Suction fan of a robot vacuum: this is the lower casing, which collects the air from the impeller and sends it out sideways. Datum: the fan's axis, x to the robot's right, y forward; heights above the floor, in mm.

- Impeller: 54 across, from 37.2 to 46.2, anticlockwise from above, 20,000 rpm; its hub, 6.4 across, reaches down to 35.2.
- Cover with the inlet: closes the casing at 47, airtight for good.
- Motor below: face at 33, boss 8, two M2.5 at 16 pitch, with screw heads 2.1 high above the casing's floor.
- Three rubber grommets on the chassis at (36.5, 16), (-26.5, 28.5) and (-24.5, -38), with a groove 6 across and 1.5 wide.
- Exhaust grille: in a wall 33 from the axis, in the direction 37° from x toward the rear.
- About 2,000 Pa inside.

Make 30,000 a year.

Air leaves the impeller all round, so the channel beside it has to grow toward the outlet. Two arcs, of 30.5 and 33.5 mm radius with centres 3 mm apart, do this: the gap grows from about 2 mm at the tongue to 6.5 mm before the outlet. The outlet is 20.5 mm wide and 12.5 mm high. It is cut off square to the grille, 30.5 mm from the axis, which leaves 2.5 mm at its middle for the casing to move on its rubber.

The floor is 1.5 mm thick, which is the grommets' groove, so the three ears need no step. It also puts the motor's screw heads at 36.6 mm, 0.6 mm under the impeller.

Walls of 1.7 mm at the foot, which their draft thins to 1.3 mm at the rim, are ample for 2,000 Pa. I mould it in ABS, which can be welded to a cover of the same plastic and so stays tight without screws. All of it draws straight up.

The part in FreeCAD (millimetres):

```python
"""Volute."""

import math
import FreeCAD as App
import Part
from FreeCAD import Vector

THIN = 1.7
DRAFT = 1
SMALL_COVE = 0.7
PLAY = 0.1
SIDES = (1, -1)
GRILLE_ANGLE = -37
FAN_EARS = [(36.5, 16), (-26.5, 28.5), (-24.5, -38)]
VOLUTE_LOW, VOLUTE_FLOOR, VOLUTE_TOP, VOLUTE_R = 33, 34.5, 47, 30.5
GROMMET = (9, 6, 4, 4.5)
FAN_MOTOR = dict(d=28, length=14, boss=8, shaft=3, reach=9, pitch=16, thread=2.5)

STEP = 1.5  # the arcs' centres lie this far either side of the fan's axis
TONGUE = -13
UP = Vector(0, 0, 1)


def polar(r, angle, at=(0, 0)):
    return at[0] + r * math.cos(math.radians(angle)), at[1] + r * math.sin(math.radians(angle))


def bearing(a, b):
    return math.degrees(math.atan2(b[1] - a[1], b[0] - a[0]))


def polygon(points):
    return Part.Face(Part.makePolygon(points + points[:1]))


def bores(part, spots, d, z0, z1):
    return part.cut([Part.makeCylinder(d / 2, z1 - z0, Vector(x, y, z0)) for x, y in spots])


def roots(part, z):
    """The inside corners at which walls rise from a floor on the level z."""
    floors, walls = [], []
    for face in part.Faces:
        height = face.CenterOfMass.z - z
        if height > 0.01:
            walls += face.Edges
        elif height > -0.01:
            floors += face.Edges
    return [edge for edge in floors if any(edge.isSame(other) for other in walls)]


def band(circles, z):
    """The outline of a band laid round circles (centre, radius), listed anticlockwise."""
    ways = [bearing(a, b) - math.degrees(math.acos((ra - rb) / math.dist(a, b)))
            for (a, ra), (b, rb) in zip(circles, circles[1:] + circles[:1])]
    edges = []
    for k, (centre, r) in enumerate(circles):
        after, r_after = circles[(k + 1) % len(circles)]
        sweep = (ways[k] - ways[k - 1]) % 360
        first, middle, last = [Vector(*polar(r, ways[k - 1] + part * sweep, centre), z) for part in (0, 0.5, 1)]
        edges.append(Part.Arc(first, middle, last).toShape())
        edges.append(Part.LineSegment(last, Vector(*polar(r_after, ways[k], after), z)).toShape())
    return Part.Face(Part.Wire(edges))


def motor_seat(part, motor, at, turn, z0, z1):
    """Pilot hole and screw holes for a motor's face."""
    part = bores(part, [at], motor["boss"] + PLAY, z0, z1)
    return bores(part, [polar(s * motor["pitch"] / 2, turn, at) for s in SIDES], motor["thread"] + 0.3, z0, z1)


def scroll(grow, mouth, z):
    """The volute from above: two arcs of growing radius and the outlet, cut off square to the grille."""
    r = VOLUTE_R + grow
    tongue = TONGUE + grow
    low = -r - 2 * STEP
    turn = math.radians(GRILLE_ANGLE)

    def at_mouth(y):
        return Vector((mouth - y * math.sin(turn)) / math.cos(turn), y, z)

    start = Vector(math.sqrt(r**2 - tongue**2) - STEP, tongue, z)
    side = Vector(-STEP - r, 0, z)
    bottom = Vector(STEP, low, z)
    return Part.Face(Part.Wire([
        Part.Arc(start, Vector(-STEP, r, z), side).toShape(),
        Part.Arc(side, Vector(*polar(r + 2 * STEP, 225, (STEP, 0)), z), bottom).toShape(),
        Part.LineSegment(bottom, at_mouth(low)).toShape(),
        Part.LineSegment(at_mouth(low), at_mouth(tongue)).toShape(),
        Part.LineSegment(at_mouth(tongue), start).toShape(),
    ]))


def scroll_wall(z0, z1):
    """The wall round the scroll, that thins by its draft toward z1."""
    lean = (z1 - z0) * math.tan(math.radians(DRAFT))

    def section(x, y0, y1):
        return polygon([Vector(x, y0, z0), Vector(x, y1, z0), Vector(x, y1 - lean, z1), Vector(x, y0 + lean, z1)])

    # The smaller arc ends on the inner face of the tongue
    small = section(-STEP, -VOLUTE_R - THIN, -VOLUTE_R).revolve(Vector(-STEP, 0, 0), UP, 270)
    x = -2 * STEP
    below = polygon([Vector(x, TONGUE, z0), Vector(x, TONGUE + lean, z1), Vector(x, -40, z1), Vector(x, -40, z0)])
    small = small.cut(below.extrude(Vector(40, 0, 0)))

    r = VOLUTE_R + 2 * STEP
    end = section(STEP, -r - THIN, -r)
    large = end.revolve(Vector(STEP, 0, 0), -UP, 90)
    straight = end.extrude(Vector(30, 0, 0))
    tongue = section(27.4, TONGUE, TONGUE + THIN).extrude(Vector(10, 0, 0))

    # Outlet, cut off square to the grille
    far = VOLUTE_R + 30
    mouth = polygon([Vector(VOLUTE_R, -50, z0), Vector(far, -50, z0), Vector(far, -50, z1), Vector(VOLUTE_R - lean, -50, z1)])
    mouth = mouth.extrude(Vector(0, 100, 0)).rotated(Vector(0, 0, 0), UP, GRILLE_ANGLE)
    return small.multiFuse([large, straight, tongue]).cut(mouth).removeSplitter()


thickness = Vector(0, 0, VOLUTE_FLOOR - VOLUTE_LOW)
plate = scroll(THIN, VOLUTE_R, VOLUTE_LOW).extrude(thickness)
ears = [band([(ear, 5.2), (polar(25, bearing((0, 0), ear)), 7)], VOLUTE_LOW).extrude(thickness) for ear in FAN_EARS]
volute = plate.multiFuse(ears).removeSplitter()
volute = volute.fuse(scroll_wall(VOLUTE_FLOOR, VOLUTE_TOP)).removeSplitter()
volute = volute.makeFillet(SMALL_COVE, roots(volute, VOLUTE_FLOOR))
volute = bores(volute, FAN_EARS, GROMMET[1], VOLUTE_LOW, VOLUTE_FLOOR)
volute = motor_seat(volute, FAN_MOTOR, (0, 0), 0, VOLUTE_LOW, VOLUTE_FLOOR)

result = volute
Part.show(result)
```
